Needed: 800 stiffeners a year for the bent steel guides that keep a crawler's chain on its rollers.

A guide is an angle of 8 mm plate. Take as datum the inside corner where its two inner faces would meet.
- The level leg is screwed up under the machine and reaches 60 mm outward.
- The upright leg hangs 113 mm down. The inside bend has a 12 mm radius.
- When the machine turns, the chain pushes the upright leg outward, 104 mm below the datum. Each stiffener's share is 3.5 kN.
- The stiffener stands in the angle, square to both legs, and must not pass their edges.
- Its middle plane lies 10 mm from a cut-out made for a roller's mounting, which goes right through the level leg and down into the upright one.
- It works just above the track, in mud and stones, and mustn't form a pocket that holds them.

The chain tries to close the bend, so the rib is a bracket that is deepest at the level leg. Along that leg it reaches 56 mm out, and down the upright one 98 mm, where it ends in a 10 mm toe. The slanted edge follows the falling moment and lets mud drop off.

It is S355 plate, 8 mm thick like the guide, so the welds join equal thicknesses. Taken alone, without the upright leg's help, the rib sees at most about 185 MPa, near its toe. At the level leg it is 3.5 kN × 104 mm on 42 mm of contact, 155 MPa.

The inner corner is cut off by 14 mm each way, because a square corner would ride on the 12 mm bend and hold the rib off both legs. A flat outline like this is laser-cut, with no folding or drilling.

The part in build123d (millimetres):

```python
"""Guide rib. x runs outward and y up; the guide's inside corner, the datum, lies at (90, 173), and z = 0 is the rib's middle plane."""

from build123d import *

BEAM_FOOT = 196
FLANGE_IN = 82
FLANGE_T = 15
FLANGE_Z = BEAM_FOOT - FLANGE_T
MIDDLE = 0
GUIDE_BOTTOM = (60, 90)
GUIDE_T = 8
GUIDE_FOOT = 150


def outline_of(*points):
    """A polygon that faces +z, whichever way round its corners are given."""
    area = sum(a[0] * b[1] - b[0] * a[1] for a, b in zip(points, points[1:] + points[:1]))
    return Face(Wire.make_polygon(points if area > 0 else points[::-1]))


which = MIDDLE

web, foot, toe = FLANGE_IN + GUIDE_T, FLANGE_Z - GUIDE_T, GUIDE_BOTTOM[which] + 15
with BuildPart() as rib:
    extrude(outline_of((web, foot - 14), (web, toe), (web + 10, toe), (GUIDE_FOOT - 4, foot - 10), (GUIDE_FOOT - 4, foot), (web + 14, foot)), amount=GUIDE_T / 2, both=True)

result = rib.part
```
